- The apron round the front and both sides of a machine's work table. It hides the arms, ribs and drawer slides below, and stiffens the edge people lean on.
- Table top: stainless, 2 mm thick, 1,050 wide, 348.5 deep, with 40 mm radii at the two front corners. The apron follows its outline and is joined to its underside. The rear is open, against the machine.
- Datum: upper face of the table. A drawer front, 520 x 62 mm, closes flush with the apron in the middle, from 19 to 81 below the datum.
- Cabinet doors swing open beneath it, their upper edge 115 below the datum.
- Thighs, hands and solvent touch it all day.
- 150 a year.

A single strip makes its face, rolled round the two front corners, with no joint where a knee might find it. I cut it from brushed 304, 1.5 mm thick and about 1.71 m long when flat, and weld its upper edge to the table top.

The height is 93 mm. With the 2 mm top the apron ends 95 below the datum, 14 under the drawer front and 20 above the doors.

The drawer's opening is cut while the strip is flat: 523 x 65 mm, which leaves 1.5 mm round the front. Above it stay 15.5 mm of sheet and below it 12.5 mm, so the apron remains one closed band across the opening. Alone, the lower part of that band doesn't keep its line: it is 1.5 mm thick over a free 523 mm, and a thigh that pushes its middle with only 10 N bows it in by about 3 mm. So a second strip of 304, 20 x 2 mm and 960 long, lies level behind it like a narrow shelf, welded on by its long edge and ending 5 mm short of each corner. Even if only the corners hold it, the band then gives less than 0.5 mm under the same push.

This strip sits 2 mm above the lower edge, which leaves a step for the weld, and stays 10 mm under the drawer. I weld it in last, from below, because it reaches 5.5 mm under the table's front rib and would bar that rib's way in.

The lower edge, the rear ends, the rim of the opening and the free edges of the second strip are rounded to 0.3 mm as the welded table is polished. The upper edge needs none, since the weld closes it.

CAD program (FreeCAD, mm):

```python
"""Table rim."""

import math
import FreeCAD as App
import Part
from FreeCAD import Vector

GAP = 1.5
SHEET = 1.5
THICK = 2
EDGE_BREAK = 0.3  # radius polished on the cut edges that a hand meets
WIDTH = 1050
CORNER_R = 40
STRIP, STRIP_Z = (960, 20, 2), 2  # stiffens the band under the drawer; the step beneath it takes the weld
TABLE_DEPTH, TABLE_Z, TABLE_H = 350, 733, 95
DRAWER_W, DRAWER_H, DRAWER_Z = 520, 62, 652


def round_front(w, depth, r, front=0):
    """An outline with two round front corners."""
    x, back = w / 2, front + depth
    d = r * (1 - math.sqrt(0.5))
    left_back, right_back = Vector(-x, back, 0), Vector(x, back, 0)
    left, right = Vector(-x, front + r, 0), Vector(x, front + r, 0)
    front_left, front_right = Vector(-x + r, front, 0), Vector(x - r, front, 0)
    curves = [
        Part.LineSegment(left_back, left),
        Part.Arc(left, Vector(-x + d, front + d, 0), front_left),
        Part.LineSegment(front_left, front_right),
        Part.Arc(front_right, Vector(x - d, front + d, 0), right),
        Part.LineSegment(right, right_back),
        Part.LineSegment(right_back, left_back),
    ]
    return Part.Face(Part.Wire([c.toShape() for c in curves]))


def skirt(w, depth, height):
    """A strip rolled round two front corners, open at the back."""
    outer = round_front(w, depth, CORNER_R).extrude(Vector(0, 0, height))
    inner = round_front(w - 2 * SHEET, depth, CORNER_R - SHEET, SHEET)
    inner.translate(Vector(0, 0, -1))
    return outer.cut(inner.extrude(Vector(0, 0, height + 2)))


def make_table_rim(polished=True):
    """Its upper edge is welded to the top; polishing rounds the lower one, the ends, the drawer's opening and the strip behind.

    z = 0 is the lower edge, 95 below the table's upper face, and y = 0 the front. TABLE_Z and DRAWER_Z count from the floor.
    """
    depth = TABLE_DEPTH - GAP
    rim = skirt(WIDTH, depth, TABLE_H - THICK)
    drawer = Part.makeBox(
        DRAWER_W + 2 * GAP, 3 * SHEET, DRAWER_H + 2 * GAP,
        Vector(-DRAWER_W / 2 - GAP, -SHEET, DRAWER_Z - GAP - TABLE_Z + TABLE_H),
    )
    drawer = drawer.makeFillet(GAP, [e for e in drawer.Edges if e.BoundBox.YLength > SHEET])
    rim = rim.cut(drawer)
    if polished:
        lower = [e for e in rim.Edges if e.CenterOfMass.z < 0.01]
        opening = [
            e for e in rim.Edges
            if abs(e.CenterOfMass.x) < DRAWER_W / 2 + 2 * GAP
            and 1 < e.CenterOfMass.z < TABLE_H - THICK - 1
            and e.BoundBox.YLength < SHEET / 2
        ]
        ends = [e for e in rim.Edges if e.CenterOfMass.y > depth - 0.01 and e.BoundBox.ZLength > 1]
        rim = rim.makeFillet(EDGE_BREAK, lower + opening + ends)
    # The strip is welded in last; its long edge at the sheet stays square
    length, w, t = STRIP
    strip = Part.makeBox(length, w, t, Vector(-length / 2, SHEET, STRIP_Z))
    if polished:
        free = [e for e in strip.Edges if e.CenterOfMass.y > 2 * SHEET]
        strip = strip.makeFillet(EDGE_BREAK, free)
    return rim.fuse(strip).removeSplitter()


result = make_table_rim()
Part.show(result)
```
